- Last link of a finger mechanism: it spreads the push of the link before it over two cuffs, one on the middle and one on the end of the finger.
- Datum: its pivot in the previous link; x toward the fingertip, y away from the finger, finger straight.
- Previous link: fork 7.6 wide, 13 outside, on a fixed 3 mm pin. It turns 10° open and 63° closed. With the finger straight the fork points 14.5° down toward the fingertip, and its end is round, 4.3 in radius about a point 0.8 above the pivot.
- Short post, 7 wide, half depth 2.9, on a 3 mm pin at (10, -5). This link holds the pin, which is 2.98 thick, by a 3.025 knurl at one end and a drop of cyanoacrylate. The post points to 246° and must be stopped at 238° and 249°.
- End cuff: fork 7.6 wide on a fixed 3 mm pin at (31, -20). The fork's flat floor is 3.2 below the pin. The cuff stands at 2° and must be stopped after 5° as it opens, fingertip up, and 25° as it closes.
- Worst load: 52 N at the first pivot, 77 at the short post, 25 at the cuff.
- 200 a year; fingers lie 19 apart.

This link changes width twice. The rear is a 7 mm tongue for the fork, the back is 13 wide so it can hold the short post's pin, and the leg to the cuff is 7 again.

Both stops are built in. The short post swings in a pocket whose flanks stand at its two end angles. At the foot two toes point down at the floor of the cuff's fork, and each lies flat on it at one end of the cuff's swing.

At the short post's pin 52 N × 11.2 mm is 0.58 N·m. Two cheeks of 2.7 × 6.6, less the hole, take that at about 16 MPa. The leg is 5.6 deep and sees 25 N × 18.5 mm, some 13 MPa. Carbon-filled PLA printed solid is enough along its beads. It lies on its back in the printer, so the running faces of tongue and leg stand upright; the leg then bends across the layers, the weak way, and is to be tested.

Running holes are reamed to 3.05, the short post's pin hole to 3.00.

CAD program (CadQuery, mm):

```python
"""Tip link."""

import math
import cadquery as cq


def polar(radius, angle):
    return cq.Vector(radius * math.cos(math.radians(angle)), radius * math.sin(math.radians(angle)))


pin_d = 3
press_hole = pin_d
run_hole = pin_d + 0.05
play = 0.3  # between printed faces that move
link_width = 13
tongue_width = 7
fork_gap = tongue_width + 2 * play
eye_r = 3.5
post_r = 2.9
lead_chamfer, link_chamfer = 0.3, 0.5
link_tilt = -36.5
link_bend, link_curl = 14, 8
hood_r, hood_rise = 4.3, 0.8  # the previous link's round end, which closes over this link's tongue
short_post_angle = 246
tip_post = cq.Vector(10, -5)
tip_dip = cq.Vector(18, -5.5)
tip_crest = cq.Vector(25, -2.5)
tip_foot = cq.Vector(31, -20)
tip_slot = (5.4, 6)
end_tilt = 2
tip_swing = (-10, 63)
short_post_swing = (-3, 8)
end_swing = (-5, 25)
cuff_land = -3.2  # the floor of a cuff's fork, which the two toes of its link meet
toe_outline = [(0, -2.5), (2.5, cuff_land), (4.7, cuff_land), (4.7, -2), (1.5, 2)]
toe_round = 0.7


def bar(a, b, r, width):
    """A round-ended bar from a to b."""
    middle = (a + b) * 0.5
    plane = cq.Plane(origin=(middle.x, middle.y, -width / 2), xDir=b - a, normal=(0, 0, 1))
    return cq.Workplane(plane).slot2D((b - a).Length + 2 * r, 2 * r).extrude(width)


def swing(centre, r, first, last, z, height, reach=30):
    """The room that a bar of half depth r needs to swing from one direction to another; its flanks are the stops."""
    one, other = centre + polar(r, first - 90), centre + polar(r, last + 90)
    corners = [
        one,
        one + polar(reach, first),
        centre + polar(1.4 * reach, (first + last) / 2),
        other + polar(reach, last),
        other,
    ]
    room = cq.Workplane("XY", origin=(0, 0, z)).polyline([(p.x, p.y) for p in corners]).close().extrude(height)
    hub = cq.Workplane("XY", origin=(centre.x, centre.y, z)).circle(r + play).extrude(height)
    return room.union(hub)


def pivot_hole(p, d, width):
    """A reamed hole with a lead-in at each mouth: pins are pressed into the forks and run in the tongues."""
    r, mouth = d / 2, width / 2
    return (
        cq.Workplane("XZ", origin=(p.x, p.y, 0))
        .polyline([
            (0, -mouth),
            (r + lead_chamfer, -mouth),
            (r, lead_chamfer - mouth),
            (r, mouth - lead_chamfer),
            (r + lead_chamfer, mouth),
            (0, mouth),
        ])
        .close()
        .revolve(360, (0, 0, 0), (0, 1, 0))
    )


def toe(foot, angle, side):
    """A stop of the last cuff, which lies flat on the cuff's land at one end of the span"""
    return (
        cq.Workplane("XY", origin=(0, 0, -tongue_width / 2))
        .polyline([(side * x, y) for x, y in toe_outline])
        .close()
        .extrude(tongue_width)
        .faces(">X" if side > 0 else "<X")
        .edges("|Z")
        .fillet(toe_round)
        .rotate((0, 0, 0), (0, 0, 1), angle)
        .translate(foot)
    )


def tip_back(spine):
    """A full-width back along the spine."""
    path = cq.Edge.makeSpline(spine)
    params = [0.0]
    for a, b in zip(spine, spine[1:]):
        params.append(params[-1] + (b - a).Length)
    tangents = [path.tangentAt(t, mode="parameter") for t in params]
    depths = [eye_r, *[eye_r - 0.2] * (len(spine) - 2), post_r]
    upper, lower = [
        [(p.x - side * t.y * r, p.y + side * t.x * r) for p, t, r in zip(spine, tangents, depths)]
        for side in (1, -1)
    ]
    heel = spine[0] - tangents[0] * eye_r
    tip = spine[-1] + tangents[-1] * post_r
    return (
        cq.Workplane("XY")
        .moveTo(*upper[0])
        .spline(upper[1:], includeCurrent=True)
        .threePointArc((tip.x, tip.y), lower[-1])
        .spline(lower[-2::-1], includeCurrent=True)
        .threePointArc((heel.x, heel.y), upper[0])
        .close()
        .extrude(link_width / 2)
        .faces(">Z")
        .edges()
        .chamfer(link_chamfer)
        .mirror("XY", union=True)
    )


eye = cq.Vector(0, 0)
link = tip_back([eye, tip_post, tip_dip, tip_crest])

# a tongue in the previous link
end = link_tilt + link_bend + link_curl
cheek = (link_width + 1 - tongue_width) / 2
for z in (tongue_width / 2, -tongue_width / 2 - cheek):
    link = link.cut(
        swing(eye, hood_r + hood_rise - play, end + 180 + tip_swing[0], end + 180 + tip_swing[1], z, cheek)
    )

# a leg down to the last cuff
link = link.union(bar(tip_crest, tip_foot, post_r - 0.1, tongue_width))
for side, stop in zip((1, -1), end_swing):
    link = link.union(toe(tip_foot, end_tilt - stop, side))
for p in (eye, tip_foot):
    link = link.cut(pivot_hole(p, run_hole, tongue_width))

link = link.cut(
    swing(
        tip_post,
        post_r,
        short_post_angle - short_post_swing[1],
        short_post_angle - short_post_swing[0],
        -fork_gap / 2,
        fork_gap,
    )
)
# the pocket is open at the top
pocket = cq.Workplane("XY").box(*tip_slot, fork_gap).translate((tip_post.x + 0.5, tip_post.y + tip_slot[1] / 2, 0))
link = link.cut(pocket)
link = link.cut(pivot_hole(tip_post, press_hole, link_width))

result = link
```
